- Tyre for the transport wheels of a 55 kg log splitter, pulled by hand over lawn, gravel and paving.
- Datum: the wheel's centre.
- The nylon rim is 138 mm in diameter at the middle, tapering to 137 mm at its edges, and 34 mm wide. A ridge 3 mm wide and 146 mm in diameter runs round its middle.
- The axle sits 92 mm above the ground.
- A frame tube passes 33 mm inboard of the wheel's middle plane.
- Load: 270 N a wheel when the machine is tipped, at walking pace. It stands loaded in the shed for months.
- No air to check, no punctures.
- Two per machine: 60,000 a year.

A tyre that must never go flat is solid. Natural rubber fills the whole 23 mm between the rim and the 184 mm rolling diameter.

I press and cure it directly onto the wheel. The rubber flows round the rim's ridge, which then keeps it from walking off sideways, and there is no fitting step.

The tyre is 40 mm wide at the walls, which overlaps the rim's edges and leaves 13 mm to the frame tube. The tread is 38 mm wide with its corners rounded at 6 mm.

Four grooves run round it, only 1.5 mm deep with sloping sides. Two slides in the mould form them, and shallow grooves let the slides draw back cleanly.

CAD program (OpenSCAD, mm):

```openscad
// Tyre.

$fn = 240;

WHEEL_D = 184;
WHEEL_W = 40;
RIM_R = 69;

RIM = [
    [RIM_R - 0.5, -17], [RIM_R, -1.5], [RIM_R + 4, -1.5],
    [RIM_R + 4, 1.5], [RIM_R, 1.5], [RIM_R - 0.5, 17]
]; // its ridge keys the tyre

r = WHEEL_D / 2;
end = WHEEL_W / 2;
shoulder = 6;
tread = [
    for (z = [-9, -3, 3, 9])
        each [[r, z - 1.3], [r - 1.5, z - 0.8], [r - 1.5, z + 0.8], [r, z + 1.3]]
];

// From the rim over the side wall and round the shoulder to the tread
wall = [
    [RIM_R + 2, end], [r - 8, end], [r - 7, end - 1],
    for (a = [90 : -5 : 0])
        [r - shoulder + shoulder * cos(a), end - 1 - shoulder + shoulder * sin(a)]
];

function reverse(points) = [for (i = [len(points) - 1 : -1 : 0]) points[i]];

rotate_extrude()
    polygon(concat(
        reverse(RIM),
        [for (p = wall) [p[0], -p[1]]],
        tread,
        reverse(wall)
    ));
```
